Inside an actuator's aluminium barrel, a nut travels 20 mm and must be guided and kept from turning. This part does both. All radii are from the axis.

1. Barrel: 7.2 mm bore. On each side a keyway, 2.0 wide from radius 4.6 to 5.5, flares to 3.4 at the bore. Below is a channel 3 wide.
2. Nut: a hexagon 5.13 across flats and 5.9 over corners, 2.2 long, in a space of 3.0 between the nut's flange and the rod's head, which is screwed on after this part. Its thread has 0.07 radial play and must not take side loads.
3. Torque 52 mN m; the nut may turn by 2° either way at most.
4. A spring contact 1.8 wide clips on below: its inside is 3.0 long, its seat lies 4.4 below the axis, and it grips 0.4 of height. It rubs on a strip 5.1 below the axis.
5. Speed up to 18 mm/s, greased; 2,000 a year.

Acetal slides easily on aluminium, and a small mould gives ring, keys, hexagon and boss in one shot, which pays at 2,000 a year.

The ring is 7.08 mm across, so it has 0.06 of radial play in the bore. That is less than the thread's 0.07, and side loads reach the plastic first. Its length of 3.0 fills the space on the nut, so it has no end play, and the 5.1 hexagon is a light press.

The keys are 1.7 wide and reach to 5.3, which lets the nut turn by 1.6°. They bear only where the keyway is parallel, from 4.6 outwards. Each carries 52 / (2 x 4.95) = 5.3 N on 2 mm², about 2.6 MPa. The flared mouths leave room for 0.8 radii at the keys' roots.

A boss 1.85 wide, which reaches 4.4 below the axis, carries the contact and leaves it 0.7 mm to spring in. The 0.15 bevel round the front face leaves out the boss's lower edge, where it would let the contact's front leg grip only 0.25 of its 0.4. With that edge square the leg grips the full 0.4, on the 1.55 of width between the bevels at the boss's sides. The boss has room enough in the channel without a bevel below.

The part in CadQuery (millimetres):

```python
"""Slider. A moulded ring, pressed on the nut's hexagon and shut in by the rod's head. It runs in the bore with less play than the thread has, so it takes the side loads."""

import math
import cadquery as cq

FIT = 0.04
MILL_R = 0.8
BORE_D = 7.2
KEY_W, SLIDER_KEY_W, KEY_OUT = 1.85, 1.7, 5.3  # width of the boss, width of the keys, and the keys' reach from the axis
SEAM = 0.15
SLIDER_L, SLIDER_PLAY, BOSS_OUT = 3, 0.12, 4.4
NUT_HEX = 5.1


def keyed_round(d, key_w, boss_out, length):
    """A round with a key on each side and a boss below."""
    keys = cq.Workplane("XY").rect(2 * KEY_OUT, key_w).extrude(length)
    boss = cq.Workplane("XY").center(0, -boss_out / 2).rect(KEY_W, boss_out).extrude(length)
    return (
        cq.Workplane("XY")
        .circle(d / 2)
        .extrude(length)
        .union(keys)
        .union(boss)
        .edges("|Z")
        .filter(lambda e: math.hypot(e.Center().x, e.Center().y) < d / 2 + FIT)
        .fillet(MILL_R)
    )


def hexagon(flats, length):
    """A hexagonal prism with corners on the X axis."""
    return (
        cq.Workplane("XY")
        .polygon(6, flats, circumscribed=True)
        .extrude(length)
        .rotate((0, 0, 0), (0, 0, 1), 30)
    )


result = (
    keyed_round(BORE_D - SLIDER_PLAY, SLIDER_KEY_W, BOSS_OUT, SLIDER_L)
    .faces("<Z")
    .edges("not <Y")
    .chamfer(SEAM)  # the boss's lower edge stays square, for the contact's leg
    .cut(hexagon(NUT_HEX, SLIDER_L))
)
```
